Background: the long rear arm of a folding quadcopter swings on a bolt that passes straight through it, and carries a motor pod at its far end. The datum is the pivot bolt's axis, with distances outward.

Requirements:
- 6,000 a year
- the root fitting seats on a 30 mm diameter and encloses the inner end, which may reach 16 mm behind the pivot
- the fitting's upright posts, 7.5 mm in diameter, enter from above and below at 0 and 38 mm, and should stay put by themselves during assembly
- the pod's 30 mm bore covers 317 to 357 mm, with a 3.8 mm peg from below at 337 mm
- 17 N upward at the rotor axis, 401 mm out
- room inside for a speed controller of 25 x 8 mm section
- no screening of radio aerials
- outdoor use in the damp

Bending decides here. The load stands 363 mm beyond the outer post, which makes 6,170 N mm. A 30 mm tube with a 1 mm wall has a second moment of 9,590 mm⁴, and its 28 mm bore passes the controller's 26.2 mm diagonal.

The aerials rule out carbon, so the tube is phenolic laminate. At about 8 GPa it lets the rotor rise 3.5 mm, which I accept as the price of an insulating arm.

It is sawn to 373 mm and drilled across. The two post holes are 7.45 mm, 0.05 mm under the posts, so that the fitting holds by a light press. They cut the most stressed fibres: at the outer one the net section sees about 14 MPa, and the hole's edge more. A 4 mm hole, 20 mm from the far end, takes the pod's peg.

The model, in build123d:

```python
"""Rear tube, along x from its inner end. The pivot's axis, the brief's datum, is at x = 16; z is up."""

from build123d import *

REAR_REACH = 401
REAR_LOCK_RADIUS = 38
ARM_D, TUBE_WALL = 30, 1
ROOT_WALL = 2
HEAD_BACK = 19
SADDLE_HOLE = 7.45
TUBE_END = -44
PEG_X = -64
PEG_HOLE = 4
REAR_OVERHANG = HEAD_BACK - ROOT_WALL - 1
REAR_TUBE_L = REAR_REACH + TUBE_END + REAR_OVERHANG


def tube(d, length):
    with BuildPart() as part:
        with BuildSketch(Plane.YZ):
            Circle(d / 2)
            Circle(d / 2 - TUBE_WALL, mode=Mode.SUBTRACT)
        extrude(amount=length)
    return part.part


def arm_tube(length):
    with BuildPart() as part:
        add(tube(ARM_D, length))
        with Locations((length + PEG_X - TUBE_END, 0)):
            Cylinder(PEG_HOLE / 2, 2 * ARM_D, mode=Mode.SUBTRACT)
    return part.part


with BuildPart() as part:
    add(arm_tube(REAR_TUBE_L))
    with Locations((REAR_OVERHANG, 0), (REAR_OVERHANG + REAR_LOCK_RADIUS, 0)):
        Cylinder(SADDLE_HOLE / 2, 2 * ARM_D, mode=Mode.SUBTRACT)

result = part.part
```
